Trays must not slide on a delivery robot's lower shelf when it brakes. Design the covering for that shelf.

The shelf is a flat aluminium plate. Four M5 threaded holes come through its top, but no screw stands proud of it. With x from the vehicle's middle, its straight back edge is at x = 278. The sides run at y = ±300 to x = 540, then cut in to (596, ±242). The end is bowed at 2,200 mm radius and reaches x = 609 in the middle; the four corners at the ends of the cuts are rounded at 8 mm, and the two at the back edge are square.

A tray of 400 x 300 mm presses with up to 300 N, and the vehicle may brake at 3.3 m/s². Trays can drip oil. The covering stays on when the shelf is taken off. 300 pieces a year.

Braking at 3.3 m/s² asks for a friction coefficient of 3.3 / 9.81 = 0.34. Dry rubber should give more than that; with oil on it, the grip is to be tested. Oil decides the grade: NBR stands it, where many other rubbers swell.

The mat is 1.5 mm thick and glued down over its whole face, so it needs no holes and comes off with the shelf. I keep it thin because it only has to grip.

Its outline follows the shelf, 2 mm inside every edge. That hides small errors in laying it and keeps the rubber's edge from being caught and peeled by a tray. The shape is symmetrical, so one piece fits both ends of the vehicle.

It is cut flat from sheet by laser. At 300 a year there is no case for a punching die or a mould.

The model, in OpenSCAD:

```openscad
// Lower shelf mat.

$fn = 96;

// the plan: cut corners, bowed ends
HALF_W = 300;
CORNER_X = 540;
END_X = 596;
END_Y = 242;
BOW_X = 621;
CORNER_R = 8;
BOW_R = 2200;
LOWER_X = 276;
MAT_T = 1.5;
MAT_INSET = 2;
LOWER_SHELF_X = LOWER_X + 2;

function unit(v) = v / norm(v);

// The arc that rounds corner b, on the way from a to c, turning left.
function arc(a, b, c, r) =
    let (
        before = unit(b - a),
        after = unit(c - b),
        start = atan2(before.y, before.x),
        turn = atan2(cross(before, after), before * after),
        centre = b + unit(after - before) * r / cos(turn / 2),
        steps = $fn / 2
    )
    [for (i = [0:steps])
        let (way = start + turn * i / steps)
        centre + r * [sin(way), -cos(way)]];

// The outline of the +x end.
module plan(from_x) {
    corners = [
        [from_x, -HALF_W], [CORNER_X, -HALF_W], [END_X, -END_Y], [BOW_X, 0],
        [END_X, END_Y], [CORNER_X, HALF_W], [from_x, HALF_W]
    ];
    radii = [CORNER_R, CORNER_R, BOW_R, CORNER_R, CORNER_R];  // at each inner corner

    polygon([
        corners[0],
        for (k = [1:len(radii)])
            each arc(corners[k - 1], corners[k], corners[k + 1], radii[k - 1]),
        corners[len(corners) - 1]
    ]);
}

linear_extrude(MAT_T)
    offset(delta = -MAT_INSET)
        plan(LOWER_SHELF_X);
```
